Design the left half of the nose cover of an unmanned spraying helicopter; 200 are needed a year. Measured from the mast axis (x forward, y left) and the ground (z), it meets a mirrored right half at y = 0 and hangs on two side posts at x −70, z 433 and x 240, z 362, through rubber grommets made for 10 mm holes. It must clear batteries reaching y 72 between x 201 and 393 (z 275 to 333), a fan whose studs reach z 453 at x 292, a 57 mm motor up to z 476 at x 136, and the spray tank, whose top at z 352, its front edge rounded to an 8 mm radius, reaches forward to x 130 on each side beyond y 90, while the rotor turns at z 586. Cooling air enters from below at the batteries' rear end and leaves round the mast. The joined cover is pulled off by hand, its sides springing outward, and lives in sun, spray mist and 40 °C air.

The cover carries little load but must flex, shed water and stand sunlight, so I form it from ASA sheet and paint it. The wall is 1.3 mm, thin enough for the sides to spring off their posts.

Splitting the cover at the centre makes each half an open shell that leaves its mould sideways. Crown and keel have a slight vee for draft. The seam edge is trimmed 0.1 mm short of the centre plane to leave room for epoxy.

The skin swells to 108 mm half width beside the batteries, rises to z 503 over the motor and closes at x 540. At the batteries' rear end the chin is cut open for incoming air, and the crown is cut away round the mast. Only a side strip runs back to x −119, because the rear post needs it. The lower edge rises toward the rear and passes 3 mm above the tank. Two 10 mm holes take the grommets.

The part in build123d (millimetres):

```python
"""Canopy left."""

import functools
import math
from bisect import bisect
from itertools import accumulate
from build123d import *

BOND_LINE = 0.1
SPACER = 8
SHELF_Z = 366
SHELF_X = (240, 403)
CANOPY = [(-160, 82, 335, 385, 505, 3.4, 2.4), (-60, 92, 290, 350, 505, 3.3, 2.4), (40, 100, 245, 315, 505, 3.1, 2.4), (140, 106, 220, 295, 503, 2.9, 2.4),
          (240, 108, 214, 290, 486, 2.6, 2.4), (320, 105, 216, 290, 458, 2.4, 2.4), (400, 93, 225, 290, 416, 2.3, 2.4), (460, 76, 238, 289, 374, 2.2, 2.3),
          (505, 52, 257, 288, 334, 2.1, 2.2), (530, 28, 273, 288, 308, 2, 2), (540, 9, 283, 288, 294, 2, 2)]
CANOPY_EDGE = [(112, 540), (88, 482, 40), (30, 465, 150), (-119, 467, 10), (-119, 412, 6), (-8, 388, 300), (165, 345, 300), (232, 326, 20), (245, 288, 40), (230, 250, 60), (226, 190)]
CANOPY_WALL = 1.3
CANOPY_POSTS = [(-70, 433), (SHELF_X[0], SHELF_Z - SPACER / 2)]
GROMMET_HOLE = 10
X = Vector(1, 0, 0)
Y = Vector(0, 1, 0)
Z = Vector(0, 0, 1)
CUT = Mode.SUBTRACT


def at(point, z=Z, x=None):
    """The place with its origin at point and its axes along z and x."""
    z = Vector(z).normalized()
    x = Vector(x) if x is not None else X if abs(z.X) < 0.9 else Y
    return Location(Plane(Vector(point), x - z * x.dot(z), z))


def outline(*corners):
    """A flat sketch through (x, y) or (x, y, corner radius)."""
    with BuildSketch(mode=Mode.PRIVATE) as sketch:
        with BuildLine():
            Polyline(*[c[:2] for c in corners], close=True)
        make_face()
        for x, y, radius in (c for c in corners if len(c) == 3):
            fillet(sketch.vertices().sort_by_distance((x, y, 0))[0], radius)
    return sketch.sketch


def block(xs, ys, zs, mode=Mode.ADD):
    with Locations(tuple(sum(span) / 2 for span in (xs, ys, zs))):
        Box(*(abs(b - a) for a, b in (xs, ys, zs)), mode=mode)


def boss(d, length, way, *feet, mode=Mode.ADD):
    with Locations(*[at(foot, way) for foot in feet]):
        Cylinder(d / 2, length, align=(Align.CENTER, Align.CENTER, Align.MIN), mode=mode)


def drill(d, depth, way, *mouths):
    boss(d, depth, way, *mouths, mode=CUT)


def canopy_row(s):
    """The row at s (0 to 1) along the canopy, on curves through the listed rows that never overshoot them."""
    steps = [math.hypot(b[0] - a[0], 2 * (b[1] - a[1])) for a, b in zip(CANOPY, CANOPY[1:])]
    rates = [[(v - u) / h for u, v in zip(a, b)] for a, b, h in zip(CANOPY, CANOPY[1:], steps)]
    slopes = [rates[0], *([2 * p * q / (p + q) if p * q > 0 else 0 for p, q in zip(a, b)] for a, b in zip(rates, rates[1:])), rates[-1]]
    run = [0, *accumulate(steps)]
    k = min(max(bisect(run, s * run[-1]) - 1, 0), len(steps) - 1)
    t, h = (s * run[-1] - run[k]) / steps[k], steps[k]
    return [(1 + 2 * t) * (1 - t) ** 2 * a + t * (1 - t) ** 2 * h * p + t * t * (3 - 2 * t) * b + t * t * (t - 1) * h * q for a, b, p, q in zip(CANOPY[k], CANOPY[k + 1], slopes[k], slopes[k + 1])]


def canopy_rib(s):
    """Points of the left half's section, from the crown over the chine to the keel; crown and keel have a slight vee for draft."""
    x, half, bottom, chine, top, above, below = canopy_row(s)
    quarters = []
    for high, power, lean, count in ((top - chine, above, 0, 14), (bottom - chine, below, 0.25, 10)):
        unit = [(math.sin((200 - k) * math.pi / 400) ** (2 / power), math.sin(k * math.pi / 400) ** (2 / power)) for k in range(201)]
        fine = [Vector(x, half * c * (1 - lean * r), chine + r * (high - math.copysign(0.06 * half * c, high))) for c, r in unit]
        run = [0, *accumulate((b - a).length for a, b in zip(fine, fine[1:]))]
        spots = [(bisect(run, d := run[-1] * k / count) - 1, d) for k in range(count)]
        quarters.append([fine[i] + (fine[i + 1] - fine[i]) * ((d - run[i]) / (run[i + 1] - run[i])) for i, d in spots] + fine[-1:])
    return quarters[0][:0:-1] + quarters[1]


@functools.cache
def canopy_body(wall, past):
    """The left half as a solid, wall inside the skin, carried on past the seam."""
    wires = []
    for s in [k / 29 * (1 - wall / 260) for k in range(30)]:
        rib, behind, points = canopy_rib(s), canopy_rib(s - 0.002), []
        for k, (p, q) in enumerate(zip(rib, behind)):
            inward = (rib[k + 1] - rib[k - 1]).cross(X).normalized() if 0 < k < len(rib) - 1 else Z if k else -Z
            points.append(p + inward * wall * math.hypot(1, (p - q).dot(inward) / (p - q).X))
        points[0], points[-1] = points[0] + Vector(0, -0.3, 0.02), points[-1] + Vector(0, -0.3, -0.02)
        skirt = [points[-1], points[-1] + Vector(0, -past, -0.08 * past), points[0] + Vector(0, -past, 0.08 * past), points[0]]
        wires.append(Wire([Edge.make_spline(points, parameters=list(range(len(points)))), *(Edge.make_line(a, b) for a, b in zip(skirt, skirt[1:]))]))
    return Solid.make_loft(wires)


@functools.cache
def make_canopy_left():
    with BuildPart() as half:
        add(canopy_body(0, 3))
        add(canopy_body(CANOPY_WALL, 8), mode=CUT)
        block((-200, 600), (-20, BOND_LINE), (150, 560), CUT)  # epoxy fills the seam, and glass tape backs it
        extrude(Plane.XZ * outline(*CANOPY_EDGE, (-200, CANOPY_EDGE[-1][1]), (-200, CANOPY_EDGE[0][1])), 150, both=True, mode=CUT)
        drill(GROMMET_HOLE, 150, Y, *[(x, 0, z) for x, z in CANOPY_POSTS])
    return half.part


result = make_canopy_left()
```
